Two of these, face to face, hold the fourteen cells of a pool robot's battery between them. Datum: the outer face, z = 0, at the middle of the pack.

- 18650 cells, 18.4 mm across and 65 long, in seven columns of two at a pitch of 20.2 mm both ways.
- Strips 5.6 mm wide and 0.3 thick are welded to the cells' ends from outside, and run from centre to centre along the grid. The welding tips need 12 mm of free width at each cell.
- The pack stands on four plastic ribs along y, at x = ±30.3 and ±70.7. The strips must not touch them.
- Two M4 × 75 screws at x = ±79, y = 0 pull the pair together and onto the robot. They must not crush the cells.
- The cells weigh 0.63 kg, and the robot may be dropped.
- In a closed dry box; flame class V0 is required.
- 40,000 a year.

The flame class and the drop point to PC-ABS V0, and the grid of pockets to moulding.

The body is 144 × 43 mm and grips 10 mm of each cell in a pocket of 18.55 mm. At a pitch of 20.2 that leaves 1.65 mm between neighbours, and 1.4 at the mouth, where the draft opens the pockets. Small blind holes between the cells thin the thick corners.

Each cell stops against pads 1.5 mm thick, round islands of 7 mm radius that stand at the crossings between cells. The strips run in the channels between them. The four pads round each cell leave a circle of 14.5 mm free, which gives the welding tips their 12 mm; the program's 12.4 mm hole lies within that circle and cuts nothing. As the pads also stand on the ribs below, a 0.3 mm strip stays 1.2 mm clear of them.

At x = ±79 an ear carries a post 9.4 mm across that ends at z = 34. Two holders meet post to post at 68 mm, which is the cell and two pads. The screws then clamp the posts and not the cells.

The part in build123d (millimetres):

```python
"""Cell holder. Two of these, face to face, hold the cells; z = 0 on its outer face."""

import math
from build123d import *

DRAFT = 1.0
PIN_DRAFT = 0.6
UP = (0, 0, 1)
DOWN = (0, 0, -1)
RIGHT = (1, 0, 0)
AHEAD = (0, 1, 0)
SIDES = (-1, 1)


def both(points):
    """The points on the right, and their twins on the left."""
    return [(side * x, *rest) for x, *rest in points for side in SIDES]


CELL_D = 18.4
CELL_LONG = 65
CELL_PITCH = 20.2
SERIES = 7
PACK_EAR = 79
HOLDER_LIP = 1.5
HOLDER_DEEP = 10
STRIP_W = 5.6


def lean(length, draft=DRAFT):
    return length * math.tan(math.radians(draft))


def post(at, d, length, way=UP, draft=PIN_DRAFT):
    """A round post or hole, d across where it starts, narrowing by the draft."""
    plane = Plane(at, z_dir=way)
    return Solid.make_cone(d / 2, d / 2 - lean(length, draft), length, plane) if draft else Solid.make_cylinder(d / 2, length, plane)


def block(at, width, length, height, radius=0.0, way=UP, draft=DRAFT):
    """A pad, rib or pocket with round corners, narrowing by the draft. Its width lies along x, or along y if it points along x."""
    with BuildPart() as part:
        with BuildSketch(Plane(at, x_dir=AHEAD if way[0] else RIGHT, z_dir=way)):
            RectangleRounded(width, length, radius) if radius else Rectangle(width, length)
        extrude(amount=height, taper=draft)
    return part.part


CELLS = [((column - (SERIES - 1) / 2) * CELL_PITCH, row * CELL_PITCH / 2) for column in range(SERIES) for row in SIDES]

with BuildPart() as holder:
    add(block((0, 0, HOLDER_LIP), SERIES * CELL_PITCH + 2.6, 2 * CELL_PITCH + 2.6, HOLDER_DEEP, 8, draft=PIN_DRAFT))
    with BuildSketch(Plane.XY.offset(HOLDER_LIP)):
        with GridLocations(CELL_PITCH, CELL_PITCH, SERIES + 1, 3):
            Circle(CELL_PITCH / 2 - STRIP_W / 2 - 0.3)
        RectangleRounded(SERIES * CELL_PITCH + 2.6, 2 * CELL_PITCH + 2.6, 8, mode=Mode.INTERSECT)
    extrude(amount=-HOLDER_LIP)  # pads over the cells' rims; the strips run between them
    with BuildSketch():
        with GridLocations(2 * PACK_EAR - 8, 0, 2, 1):
            SlotCenterToCenter(8, 10)
    extrude(amount=4)
    add([post((x, 0, 4), 9.4, CELL_LONG / 2 + HOLDER_LIP - 4) for x in (-PACK_EAR, PACK_EAR)])
    add([post((x, y, HOLDER_LIP), CELL_D + 0.15, HOLDER_DEEP, draft=-PIN_DRAFT) for x, y in CELLS], mode=Mode.SUBTRACT)
    add([post((x, y, HOLDER_LIP), CELL_D - 6, HOLDER_LIP, DOWN, 0) for x, y in CELLS], mode=Mode.SUBTRACT)
    add([post((x, y, HOLDER_LIP + HOLDER_DEEP), 4.6, HOLDER_DEEP - 1, DOWN) for x, y in [((k - SERIES / 2) * CELL_PITCH, 0) for k in range(1, SERIES)]],
        mode=Mode.SUBTRACT)
    add([post((x, y, HOLDER_LIP + HOLDER_DEEP), 3.2, HOLDER_DEEP - 1, DOWN) for x, y in both([(SERIES * CELL_PITCH / 2 - 2.2,
        0)] + [((k + 0.5) * CELL_PITCH, side * (CELL_PITCH - 2.2)) for k in range(SERIES // 2) for side in SIDES])], mode=Mode.SUBTRACT)
    add([post((x, 0, 0), 4.4, CELL_LONG / 2 + 2, draft=-0.5) for x in (-PACK_EAR, PACK_EAR)], mode=Mode.SUBTRACT)

result = holder.part
```
